When a robot finger bends at its knuckle, a link makes the outer half bend too, between two 2 mm pins 35.9 mm apart. Measured from the lower pin along the line of the pins, the way is 8.4 mm wide at the bottom and 5 mm at the top; with the finger closed, a spring coil 6.2 mm across comes up beside the link, centred 29.7 mm along and only 3.9 mm in front of that line. As the finger moves, the spring's leg of 0.5 mm wire passes one side of the link, 20 to 31 mm along, with its near face 1.85 mm from the link's middle. A heavy push on the fingertip compresses the link with an estimated 470 N, the pins turn slowly in it, and a flat sensor lead is taped to its back; 2,000 a year.

The spring decides the shape. A straight bar 1.8 mm thick would have no clearance to the coil with the finger closed, so the link bows 0.9 mm backward between 27.9 and 32.4 mm from the lower pin.

That bow turns compression into bending. Where the link is only 2.6 mm wide, 470 N gives 470 × 0.9 / 1.40 = 302 MPa in bending and 100 in compression, together about 402 MPa. 42CrMo4 as sold yields at about 750, so it needs no hardening.

The side outline with its eyes is milled first, then the plan. No cutter can leave a sharp inner corner where the eyes meet the bar, so these four corners have a 1 mm radius, that of a 2 mm cutter. The lower end is 8 mm wide, which guides the link in its 8.4 mm slot. It narrows to 5.8 mm and then, from 19 mm up, to 2.6 mm. The upper window alone would allow more, but the spring's leg needs the room: 1.85 − 1.3 leaves 0.55 mm between them.

The eyes are 3.8 mm across with 2.04 mm holes, so the pins turn freely. The flat back gives the lead a surface for its tape.

The part in OpenSCAD (millimetres):

```openscad
// Finger link.

$fn = 96;

LEAN = 11;  // the open fingers lean toward the palm
FIRST_L = 36.5;
MOTOR_TILT = 20;  // the motors slant from the knuckles into the palm
SLOT_W = 8.4;
RUN = 0.04;
FOOT_R = 7.9;  // below the housing's front
FOOT_ANGLE = 47;
CRANK_R = 7.3;
CRANK_ANGLE = 45;
LINK_PIN = 2;
LINK_EYE = 1.9;
LINK_T = 1.8;
EYE_FILLET = 1;  // where the eyes meet the bar: the radius of a 2 mm cutter
LINK_BOW = [[0, 15], [0.9, -8], [0.9, -3.5]];  // off the straight line, from the foot or from the tip
LINK_WIDTHS = [[-3, 8], [2, 8], [6, 5.8], [15, 5.8], [19, 2.6]];  // along the link, width
PLAN_FILLET = 4;

// Y and Z of the link's foot pin, seen from a segment that is turned by that angle in its housing.
function foot_pin(angle = 0) =
    [-FOOT_R * cos(FOOT_ANGLE - angle), -FOOT_R * sin(FOOT_ANGLE - angle)];

function crank_pin() = [CRANK_R * cos(CRANK_ANGLE), -CRANK_R * sin(CRANK_ANGLE)];

length = norm(crank_pin() + [0, FIRST_L] - foot_pin(MOTOR_TILT + LEAN));

line = [[0, 0], for (p = LINK_BOW) [p[0], p[1] < 0 ? length + p[1] : p[1]], [0, length]];
tip_bow = LINK_BOW[len(LINK_BOW) - 1];
tip_angle = atan2(tip_bow[0], -tip_bow[1]);  // the bar's slant at the tip

function unit(v) = v / norm(v);
function reversed(points) = [for (i = [len(points) - 1 : -1 : 0]) points[i]];

// The arc that rounds corner b between its neighbours a and c.
function corner_arc(a, b, c, r, steps = 8) =
    let (
        u = unit(a - b),
        v = unit(c - b),
        half = acos(u * v) / 2,
        inward = unit(u + v),
        along = unit(v - u),
        centre = b + inward * r / sin(half)
    )
    [for (i = [0 : steps])
        let (t = (90 - half) * (2 * i / steps - 1))
        centre + r * (along * sin(t) - inward * cos(t))];

// An eye with fillets to a bar that leaves it along +y.
module eye(half_width) {
    x = half_width + EYE_FILLET;
    y = sqrt(pow(LINK_EYE + EYE_FILLET, 2) - x * x);
    circle(LINK_EYE);
    difference() {
        polygon([[0, 0], [x, y], [-x, y]]);
        for (side = [-1, 1])
            translate([side * x, y]) circle(EYE_FILLET);
    }
}

// The bowed bar with its eyes, in y and z.
module side_profile() {
    difference() {
        union() {
            polygon([
                for (p = line) p + [LINK_T / 2, 0],
                for (p = reversed(line)) p - [LINK_T / 2, 0]
            ]);
            eye(LINK_T / 2);
            translate([0, length])
                rotate(180 + tip_angle)
                    eye(LINK_T / 2 * cos(tip_angle));
        }
        for (p = [line[0], line[len(line) - 1]])
            translate(p) circle((LINK_PIN + RUN) / 2);
    }
}

// The widths along the link, in x and z.
module plan() {
    last = len(LINK_WIDTHS);
    widths = [each LINK_WIDTHS, [length + 3, LINK_WIDTHS[last - 1][1]]];
    corners = [for (p = widths) [p[1] / 2, p[0]]];
    edge = [
        corners[0],
        for (i = [1 : last - 1])
            each corner_arc(corners[i - 1], corners[i], corners[i + 1], PLAN_FILLET),
        corners[last]
    ];
    polygon([each edge, for (p = reversed(edge)) [-p[0], p[1]]]);
}

intersection() {
    rotate([90, 0, 90])
        linear_extrude(height = 2 * SLOT_W, center = true)
            side_profile();
    rotate([90, 0, 0])
        linear_extrude(height = 10, center = true)
            plan();
}
```
